Behind each end plate of a pallet shuttle we need a carrier for small electrics, under 1 kg in all. Datum: the plate's inner face and centre line, at the carrier's top; x is sideways, y away from the plate.

- End plate: M4 screws come through it at x = ±167.5, 44.5 mm down.
- Circuit board on top: M3 at (−53, 17), (113, 17), (−53, 57), (113, 57) and (45, 37).
- Distance sensor: its 75 mm wide ramp rises through the carrier, centred at x = −118 and up to y = 50; M4 from above at x = −146 and −90, y = 59.
- Charge display underneath: M4 at (±35, 17).

A gearbox comes as near as y = 64.7, from x = 97 outward. The same part serves both ends, 300 a year.

Everything hangs on two screws, so the part is a shelf with two tabs. It is 4 mm S235, cut by laser, with both tabs folded down, then tapped and zinc plated. At 4 mm the sheet holds M3 and M4 threads itself, and nobody has to reach behind the end plate with a nut.

The tabs are 21 mm wide and 54.5 mm long, with their M4 threads 44.5 mm down. Between them the shelf begins 12 mm from the plate.

It is 356 mm wide and 66 mm deep, which leaves room behind the ramp's screws at 59. From x = 70 outward it steps back to 62 mm, or the gearbox would touch it; that leaves 2.7 mm.

The notch for the ramp is 83 mm wide, 4 mm more on each side, and ends at y = 52. Next to the plate the tab at x = −167.5 reaches 2.5 mm into that room, which leaves 1.5 mm beside the ramp. A 14 mm strip behind it ties the shelf together and takes the ramp's screws.

The part in CadQuery (millimetres):

```python
"""Sensor shelf. Hangs behind an end plate by two tabs; its origin lies on that plate, level with its top."""

import cadquery as cq

LENGTH = 1100
CLEAR = {3: 3.4, 4: 4.5, 5: 5.5, 6: 6.6, 8: 9, 10: 11, 12: 12.5, 14: 15}  # clearance holes
PLATE_T = 5
PLATE_Y = LENGTH / 2 - 12
BAY_Y = PLATE_Y - PLATE_T
RANGER_X = -118
RANGER_W = 75
RANGER_HOLES = 56
DISPLAY_HOLES = 70
BRACKET_T = 4  # thickness of the sheet
SHELF_SCREW_X, SHELF_SCREW_Z, SHELF_TOP, SHELF_DEPTH, SHELF_TAB = 167.5, 30.5, 75, 66, 21
SHELF_STEP_X, SHELF_STEP = 70, 4  # room for the lift gearbox to slide
SHELF_UNIT_Y = 17  # the display's screws, behind the end plate
RAMP_KNEE = 50
RAMP_SCREW_Y = 9
BOARD_X = 30
BOARD_Y = -496
BOARD_HOLES = (166, 40)
INNER_ROW = {"stop left": -70, "lane left": -56.5, "pallet left": -44.5, "range": -31, "stop loop": -17, "trunk": 13, "pallet right": 42.5, "lane right": 54.5, "stop right": 69}
SIDES = (-1, 1)
CORNERS = [(sx, sy) for sy in SIDES for sx in SIDES]


def pair(distance, u=0, v=0):
    return [(u + s * distance / 2, v) for s in SIDES]


BOARD_POSTS = [(sx * BOARD_HOLES[0] / 2, sy * BOARD_HOLES[1] / 2) for sx, sy in CORNERS] + [(INNER_ROW["trunk"] + 2, 0)]

drop, side, front = SHELF_SCREW_Z - SHELF_TOP, SHELF_SCREW_X + SHELF_TAB / 2, 3 * BRACKET_T
bend = 2 * BRACKET_T  # outer radius of the fold

# the distance sensor's ramp rises through this notch
notch = (
    cq.Workplane("XY")
    .center(RANGER_X, 0)
    .rect(RANGER_W + 8, 2 * (RAMP_KNEE + 2))
    .extrude(-BRACKET_T)
    .edges("|Z")
    .fillet(2)
)

shelf = (
    cq.Workplane("XY")
    .polyline([
        (side, front),
        (side, SHELF_DEPTH - SHELF_STEP),
        (SHELF_STEP_X, SHELF_DEPTH - SHELF_STEP),
        (SHELF_STEP_X - 2 * SHELF_STEP, SHELF_DEPTH),
        (-side, SHELF_DEPTH),
        (-side, front),
    ])
    .close()
    .extrude(-BRACKET_T)
    .edges("|Z and (>X or <X) and (not <Y)")
    .fillet(6)
    .cut(notch)
    .pushPoints(pair(RANGER_HOLES, RANGER_X, RAMP_KNEE + RAMP_SCREW_Y) + pair(DISPLAY_HOLES, v=SHELF_UNIT_Y))
    .circle(CLEAR[4] / 2)
    .cutBlind(-BRACKET_T)
    .pushPoints([(BOARD_X + x, BOARD_Y + BAY_Y + y) for x, y in BOARD_POSTS])
    .circle(3 / 2)  # M3
    .cutBlind(-BRACKET_T)
)

for s in SIDES:
    tab = (
        cq.Workplane("YZ", origin=(s * SHELF_SCREW_X, 0, 0))
        .moveTo(0, drop - 10)
        .lineTo(0, -bend)
        .tangentArcPoint((bend, 0), relative=False)
        .lineTo(front, 0)
        .lineTo(front, -BRACKET_T)
        .lineTo(bend, -BRACKET_T)
        .tangentArcPoint((BRACKET_T, -bend), relative=False)
        .lineTo(BRACKET_T, drop - 10)
        .close()
        .extrude(SHELF_TAB / 2, both=True)
    )
    shelf = shelf.union(tab)

screws = (
    cq.Workplane("XZ")
    .pushPoints(pair(2 * SHELF_SCREW_X, v=drop))
    .circle(2)  # M4
    .extrude(-BRACKET_T)
)

result = shelf.cut(screws)
```
